This link carries the stump's push to the middle joint of an artificial index finger.

- Datum: pivot B, with X toward pivot C and Y to the back of the finger. B is a 4.47 mm journal, 2.7 mm long.
- C (76.5, 0) and E (83.1, -3.8) are M3 screws that must be held fast here. A long sleeve on C carries the middle joint 9.6 mm clear of this link, and so loads it sideways.
- A 3.45 mm roller on a ring must run in this link from (29.9, 9.9) to (59.3, 5.8).
- The ring's fork is 2.8 mm wide inside. Its floor lies 7.9 mm under the roller, reaches 6 mm behind it, and must be able to dip 26 degrees from the roller's path.
- Stops meet the link beside a line from B at 44 degrees: a foot 3.5 mm below it, 8 to 15 mm out, and an ear 4.5 mm above it, 7 to 14 mm out. 
- 3.8 N m about B on either stop.
- Sweat; 40 a year.

A 2.8 mm fork and a 3.8 N m load point to thin, strong sheet: 2.5 mm quarter-hard stainless 304, laser cut, with the eye at B reamed to 4.5 mm and C and E tapped M3.

From B a straight leg, 7 mm deep, rises at 44 degrees and serves both stops. Bending there is 3.8 N m / 20.4 mm³ = 186 MPa against a yield of 515. The slot's ends see more, an estimated 490 MPa, still to be tested. A land 1 mm high, 10 to 14 mm from B, reaches the ear.

The slot is 3.7 mm wide, which gives the roller 0.25 mm of play on the edges as cut. Its end centres lie 30.6 mm apart, 0.5 mm past the travel at each end. The web below it is 2.6 mm, all that the fork's dip allows. A raised back strengthens the slot from above. Toward C a second bar keeps the link deep.

CAD program (OpenSCAD, mm):

```openscad
// Index drive link.

$fn = 96;

M3 = 3.0;
LONG_SHEET = 2.5;
EYE = 7;
BLEND = 2;
PIVOT_B = [14.5, 4.5];
C_TO_E = 7.6;
E_ANGLE = -30;
// the drive link against its two stops: the wearer's stump about 28 degrees back, and bent by 77
OPEN = 6;
CLOSED = -58;
// the drive link's straight leg, on which both stops bear
HOOK = 20;
HOOK_ANGLE = 44;
HOOK_BEND = 8;
DRIVE_BAR = 5.5;
// the drive link's back stands high over the ring: from the slot's near end, and from B
CREST_ROOT = [-3, 1.5];
CREST_END = [48, 10.5];
EYE_BORE = 4.5;
// the index finger
SWING = -9.5;
DRIVE = 76.5;
RING = 38.5;
SLOPE = -8;
KNUCKLE = [24, -15.5];  // the wearer's, measured from the finger's seat on the hand, as is PIVOT_B
EAR_TO = 14;
EAR_FACE = 4.5;
HOOK_LAND = 4;  // on the hook's back; it meets the ear, which stands off to leave room for a socket on a nut beside it
RING_PIN = [1.5, 21];
// the roller as worn, above the line BC; its slot slopes with the link, and so clears the wearer's knuckle in a fist
SLOT_Y = 8.5;
SLOT_WEB = 2.6;
SLOT_SPARE = 0.5;  // at each end of the roller's travel; the slot runs on past the crest, to follow the stump's whole bend
SLOT_WIDTH = 3.7;
ORIGIN = [0, 0];

function polar(length, angle) = length * [cos(angle), sin(angle)];
function heading(v) = atan2(v.y, v.x);
function turned(v, angle) = v.x * polar(1, angle) + v.y * polar(1, angle + 90);

point_c = [DRIVE, 0];
point_e = point_c + polar(C_TO_E, E_ANGLE);
// The roller on the drive link, as the ring is worn.
point_r = [RING + RING_PIN.x, SLOT_Y];

// The roller's run along its slot, once the stump has turned about the wearer's
// knuckle and brought the drive link to this angle.
function ring_travel(swing) =
    let (
        knuckle = KNUCKLE - PIVOT_B,
        slot = polar(1, SLOPE),
        held = point_r - turned(knuckle, -SWING),
        arm = point_r - turned(knuckle, -swing)
    )
    sqrt(held * held - pow(cross(arm, slot), 2)) - arm * slot;

near = point_r + polar(ring_travel(OPEN) - SLOT_SPARE, SLOPE);
far = point_r + polar(ring_travel(CLOSED) + SLOT_SPARE, SLOPE);

// A line from a by way of b to c, which turns clockwise at b on an arc.
function bent_line(a, b, c, radius, steps = 24) =
    let (
        from = heading(b - a),
        to = heading(c - b),
        start = b - polar(radius * tan((from - to) / 2), from),
        centre = start + polar(radius, from - 90)
    )
    [
        a,
        for (i = [0:steps]) centre + polar(radius, from + 90 + (to - from) * i / steps),
        c
    ];

// A band of even width with round ends along a line.
module bar(points, width) {
    for (i = [0:len(points) - 2]) {
        run = points[i + 1] - points[i];
        translate(points[i])
            rotate(heading(run))
                hull() {
                    circle(d = width);
                    translate([norm(run), 0]) circle(d = width);
                }
    }
}

module ring_slot(web = 0) {
    bar([near, far], SLOT_WIDTH + 2 * web);
}

// Growing the outline and shrinking it again blends its inside corners.
module link_outline(blend = BLEND) {
    offset(r = -blend) offset(r = blend) children();
}

module drive_outline() {
    link_outline(blend = 2 * BLEND) {
        // hook
        bar(bent_line(ORIGIN, polar(HOOK, HOOK_ANGLE), near, HOOK_BEND), EYE);
        // land
        bar([for (along = [EAR_TO - HOOK_LAND, EAR_TO])
            turned([along, EAR_FACE - EYE / 2], HOOK_ANGLE)], EYE);
        ring_slot(SLOT_WEB);
        // crest
        bar([near + CREST_ROOT, CREST_END], EYE);
        // the shank's back runs flush out of the web over the slot
        bar([far + [0, SLOT_WIDTH / 2 + SLOT_WEB - DRIVE_BAR / 2], point_c], DRIVE_BAR);
        // a second bar keeps the link deep toward C, where the long sleeve bends it sideways
        bar([far, (2 * point_c + point_e) / 3], DRIVE_BAR);
        bar([point_c, point_e], EYE);
    }
}

linear_extrude(height = LONG_SHEET)
    difference() {
        drive_outline();
        ring_slot();
        translate(ORIGIN) circle(d = EYE_BORE);
        // tapped
        for (place = [point_c, point_e])
            translate(place) circle(d = M3);
    }
```
